This is the plate that gives a toy robot's chest its accent colour. It sits in a recess of the front body shell and carries no load beyond a child's fingers.

Datum: x from the middle, y up from the torso's floor, z back from the shell's rear joint. The shell's skin is 28.4 mm forward of that joint in the middle at y 41, 24.6 at y 54.5 and 12.6 at y 66; at its corners it is 20.7, 18.3 and 10.2.

The recess, in the plane z −24, has corners at (±24.9, 40.8), (±33.2, 46), (±37.4, 67.6) and (±33.2, 73.9). Its sides aim at the point (0, 44, 15). Its floor is 1.4 mm under the skin, and is missing below about y 51.4. Along its lower edge the shell has a narrow rim, 0.4 mm proud of the skin.

Two 2.3 × 8 mm tapping screws come from inside at (±13.5, 55.5), where 5.2 mm wells end at z −13.5. No fastener may show. We need 30,000 a year.

No fastener may show, so two 4.6 mm bosses on the plate's back reach in to z −13.5 and take the screws in 1.9 mm holes. They also place the plate.

It is injection moulded in ABS, which is easy to paint in the accent colour. The edge keeps 0.4 mm from the recess all round, which leaves room for paint and for small errors of both mouldings. The sides follow the recess toward the same point, so they meet the curved skin nearly square. They also widen outward, so the plate drops in from the front.

The back lies 1.3 mm under the shell's skin, 0.1 mm clear of the floor, so the bosses and not the floor decide how it sits. The front swells to about 1.3 mm proud near y 45.5 and runs out almost flush toward the neck. At the lower edge it starts flush with the skin, 0.4 mm below the shell's rim, and slopes out over about 4.6 mm. Rim and slope make it read as a separate plate.

CAD program (build123d, mm):

```python
"""Chest panel."""

from functools import cache
from math import atan2, copysign, cos, hypot, radians, sin, tan
from build123d import *

WALL = 1.5
DRAFT = 1.0
PIN_DRAFT = 0.6  # bosses, ribs and bores
PILOT_D = 1.9
BOSS_D = 4.6
TORSO_H, BELT_Y, SIDE_DRAFT = 67, 8, 5.5
TORSO_ROWS = [
    (BELT_Y, 33.8, 0, (20.6, 28.4, 4), (16.5, 16.8, 4)),
    (20, 34, 0, (20.7, 28.4, 4), (16.5, 16.8, 4)),
    (32, 33.8, 0, (20.7, 28.4, 4.5), (16.5, 16.8, 4)),
    (41, 33.4, 0, (20.7, 28.4, 5.5), (16.5, 16.8, 4)),
    (48, 33, 8, (20, 27.4, 7), (16.5, 16.8, 4)),
    (54.5, 32.4, 18, (18.3, 24.6, 8), (16.5, 16.8, 4)),
    (60, 31.7, 30, (15.4, 20.4, 8), (16.5, 16.8, 4)),
    (63.8, 30.3, 48, (12.6, 16.2, 7), (16.3, 16.6, 4)),
    (66, 28, 68, (10.2, 12.6, 5.5), (15.6, 15.9, 4)),
    (TORSO_H, 24.5, 85, (8, 9, 4), (14.2, 14.5, 4)),
]
CHEST_WINDOW = [(-24.8, 41.2, 2.5), (24.8, 41.2, 2.5), (32.8, 46.2, 3), (37, 67.5, 10), (33, 73.5, 4), (-33, 73.5, 4), (-37, 67.5, 10), (-32.8, 46.2, 3)]
CHEST_LEVEL, CHEST_APEX = -24, (0, 44, 15)
CHEST_CREST_Y = 45.5
CHEST_PROUD = 1.2
CHEST_SCREWS, CHEST_SEAT_Z = [(-13.5, 55.5), (13.5, 55.5)], -13.5
CHEST_BACK_Z = -8.2


def slope(angle):
    return tan(radians(angle))


def rounded_path(corners, inset=0, closed=True):
    """Lines and arcs through corners (x, y, radius), moved to their left by inset."""
    points, runs = [Vector(c[0], c[1]) for c in corners], []
    for k, point in enumerate(points):
        a, b = (point - points[k - 1]).normalized(), (points[(k + 1) % len(points)] - point).normalized()
        if not closed and k in (0, len(points) - 1):
            a = b = a if k else b
        turn = atan2(a.cross(b).Z, a.dot(b))
        point = point + Vector(-a.Y - b.Y, a.X + b.X) * (inset / (1 + a.dot(b)))
        if corners[k][2]:
            r = max(corners[k][2] - inset * copysign(1, turn), 0.6)
            cut = r * tan(abs(turn) / 2)
            runs.append([point - a * cut, point + (b - a).normalized() * r * (1 / cos(turn / 2) - 1), point + b * cut])
        else:
            runs.append([point])
    with BuildLine() as path:
        for k, run in enumerate(runs):
            if len(run) == 3:
                ThreePointArc(*run)
            if closed or k < len(runs) - 1:
                Line(run[-1], runs[(k + 1) % len(runs)][0])
    return path.wire()


def pin(at, d, z0, z1, draft=PIN_DRAFT):
    """A round boss or hole, d across at z0; it narrows toward z1, or widens if the draft is negative."""
    plane, length = Plane((at[0], at[1], z0), z_dir=(0, 0, z1 - z0)), abs(z1 - z0)
    return Solid.make_cone(d / 2, d / 2 - length * slope(draft), length, plane) if draft else Solid.make_cylinder(d / 2, length, plane)


def lead_in(at, d, z, way, size=0.3):
    """The chamfer at the mouth z of a hole that runs toward way."""
    return pin(at, d + 2 * size + 0.2, z - 0.1 * way, z + (size + 0.1) * way, 45)


def bore(at, d, z0, z1, size=0.3):
    """A drafted hole, d across at its chamfered mouth z0."""
    way = copysign(1, z1 - z0)
    return pin(at, d, z0 - 0.1 * way, z1).fuse(lead_in(at, d, z0, way, size)).solid()


def pilots(places, z0, z1):
    """The holes that tapping screws cut their threads in, open at z0."""
    return [bore(at, PILOT_D, z0, z1, 0.25) for at in places]


def funnel(corners, level, apex, z0, z1, inset):
    """A window from z0 to z1 through an outline at that level. Its sides aim at the apex, so that they meet a curved skin nearly square."""
    sections = []
    for z in (z0, z1):
        k = (apex[2] - z) / (apex[2] - level)
        scaled = [(apex[0] + (x - apex[0]) * k, apex[1] + (y - apex[1]) * k, r * k) for x, y, r in corners]
        sections.append(rounded_path(scaled, inset).moved(Pos(0, 0, z)))
    return Solid.make_loft(sections, True)


def within(shape, *bounds):
    with BuildPart() as part:
        add(shape)
        for bound in bounds:
            add(bound, mode=Mode.INTERSECT)
    return part.part


def evened(rows, count=16):
    """Rows of numbers at even steps, on curves through the given ones that never overshoot."""
    steps = [hypot(b[0] - a[0], max(abs(v - u) for u, v in zip(a[1:4], b[1:4]))) for a, b in zip(rows, rows[1:])]
    rates = [[(v - u) / h for u, v in zip(a, b)] for a, b, h in zip(rows, rows[1:], steps)]
    slopes = [rates[0], *([2 * p * q / (p + q) if p * q > 0 else 0 for p, q in zip(a, b)] for a, b in zip(rates, rates[1:])), rates[-1]]
    out = []
    for i in range(count):
        s, k = i * sum(steps) / (count - 1), 0
        while k < len(steps) - 1 and s > steps[k]:
            s, k = s - steps[k], k + 1
        t, h = s / steps[k], steps[k]
        out.append([(1 + 2 * t) * (1 - t) ** 2 * a + t * (1 - t) ** 2 * h * p + t * t * (3 - 2 * t) * b + t * t * (t - 1) * h * q for a, b, p, q in zip(rows[k], rows[k + 1], slopes[k], slopes[k + 1])])
    return out


def trunk(rows, side, inset, side_draft=SIDE_DRAFT):
    """Half a body lofted upward through bowed sections; they tilt, so that top and underside have draft."""
    taper, sizes, sections = slope(side_draft if side < 0 else min(side_draft, 2)), [], []
    for y, half, lean, front, back in rows:
        (corner, middle, r), inward = front if side < 0 else back, inset * cos(radians(lean))
        tilt = slope(DRAFT) * (lean / 80 - (y == 0))
        sizes.append((y - inset * sin(radians(lean)), half - inward, corner - inward, middle - inward, max(r - inward / 2, 1), tilt))
    for y, half, corner, middle, r, tilt in evened(sizes) if len(rows) > 2 else sizes:
        x, run = half - corner * taper, min(1.3 * r, 0.7 * corner)
        flank = [(half - z * taper, z) for z in (-3, (corner - run - 3) / 2, corner - run, corner)]
        bowed = [(u, middle - (middle - corner) * ((u / x) ** 2 - 0.05)) for u in (x - 1.3 * r, (x - 1.3 * r) / 2.5)]
        poles = [(u, y - tilt * z, side * z) for u, z in [*flank, *bowed, *[(-u, z) for u, z in (flank + bowed)[::-1]]]]
        sections.append(Wire([Edge.make_bspline(poles, [0] * 3 + list(range(10)) + [9] * 3, 3), Edge.make_line(poles[-1], poles[0])]))
    return Solid.make_loft(sections, len(rows) == 2)


def chest_window(inset):
    return funnel(CHEST_WINDOW, CHEST_LEVEL, CHEST_APEX, CHEST_BACK_Z, -31, inset)


@cache
def chest_form(inset):
    """The chest's swell: it slopes out from its lower edge to a crest, and runs out toward the neck."""
    low, above = TORSO_ROWS[3], TORSO_ROWS[4:]

    def swollen(row, proud):
        y, half, lean, (corner, middle, r), back = row
        return y, half, lean, (corner + 0.6 * proud, middle + proud, r), back

    crest = swollen((CHEST_CREST_Y, 33.15, 0, (20.4, 28, 6.5), low[4]), CHEST_PROUD)
    rows = [crest, *[swollen(row, CHEST_PROUD * (TORSO_H - row[0]) / (TORSO_H - CHEST_CREST_Y)) for row in above]]
    with BuildPart() as form:
        add(trunk([swollen((low[0] - 1, *low[1:]), -0.3), crest], -1, inset - 0.1))
        add(trunk(rows, -1, inset - 0.1))
    return form.part


@cache
def make_chest_panel():
    with BuildPart() as panel:
        add(within(chest_form(0), chest_window(0)))
        add(trunk(TORSO_ROWS, -1, WALL - 0.2), mode=Mode.SUBTRACT)
        add(within(Compound([pin(at, BOSS_D, CHEST_SEAT_Z, -30, -PIN_DRAFT) for at in CHEST_SCREWS]), trunk(TORSO_ROWS, -1, WALL / 2)))
        add(pilots(CHEST_SCREWS, CHEST_SEAT_Z, CHEST_SEAT_Z - 8), mode=Mode.SUBTRACT)
    return panel.part


result = make_chest_panel()
```
